- Keeps dust and splashes out between a round housing and its plastic cap.
- The housing is a tube, Ø120 outside and Ø114 inside, cut off on a plane slanted 17° to square.
- The cap's rim follows the same plane, 1 mm away. The cap's wall is 2.2 mm thick and widens toward the rim by 1° a side, so the rim's inner edge lies 58 to 58.7 mm from the axis.
- Three sleeves of Ø4 cross the gap parallel to the tube's axis. They set the 1 mm, and lie 54.5 mm from the axis at 60°, 180° and 300°, counted round the axis from the rim's highest point.
- Bosses 8 to 10 mm wide surround the sleeves on both sides.
- Nothing may show outside the Ø120 surface.
- The cap comes off for service and goes back on the same seal.
- Yearly need: 1,000.

A round tube cut at 17° has an elliptical rim, longer by 1/cos 17° = 1.046. Cut flat, the gasket is therefore an ellipse of 124.9 × 119.4 mm outside and 118.2 × 113 inside. Seen along the tube it lies 0.3 mm inside the outer surface, so it doesn't show, and reaches 0.5 mm past the inner wall.

Foam sheet 1.5 mm thick is squeezed to 1 mm by the sleeves. A third is enough to seal a moulded rim that isn't quite flat, and closed cells let it recover when the cap comes off. The cap's rim is thinner than the housing's and presses only the outer 1 to 1.7 mm of the strip, so the gasket must lie true all round before the cap is screwed down.

A strip 3.2 mm wide can't surround the sleeves, so three eyes of Ø10.2 grow inward from it. Their 4 mm holes fit the sleeves, which go in through the cap and then keep the gasket from shifting. The outline is flat with one thickness, so a simple steel-rule die cuts it in one stroke.

CAD program (CadQuery, mm):

```python
"""Elbow gasket."""

import math
import cadquery as cq

ELBOW_D = 120
WALL = 3
RIM_SLANT = 17
GASKET_T = 1.5
CAP_SCREW_ANGLES = (60, 180, 300)
CAP_SCREW_IN = 5.5
CAP_SLEEVE = 4


def tan(degrees):
    return math.tan(math.radians(degrees))


def polar(radius, degrees):
    return radius * math.cos(math.radians(degrees)), radius * math.sin(math.radians(degrees))


def cap_screws(d):
    """Where the cap's screws cross the housing's rim."""
    spots = [polar(d / 2 - CAP_SCREW_IN, angle) for angle in CAP_SCREW_ANGLES]
    return [(x * math.hypot(1, tan(RIM_SLANT)), y) for x, y in spots]


stretch, outer, inner = math.hypot(1, tan(RIM_SLANT)), ELBOW_D / 2 - 0.3, ELBOW_D / 2 - WALL - 0.5
spots = cap_screws(ELBOW_D)

seal = (
    cq.Workplane("XY")
    .ellipse(outer * stretch, outer)
    .ellipse(inner * stretch, inner)
    .extrude(GASKET_T)
)
seal = seal.union(cq.Workplane("XY").pushPoints(spots).circle(5.1).extrude(GASKET_T))
seal = seal.cut(cq.Workplane("XY").pushPoints(spots).circle(CAP_SLEEVE / 2).extrude(GASKET_T))

result = seal
```
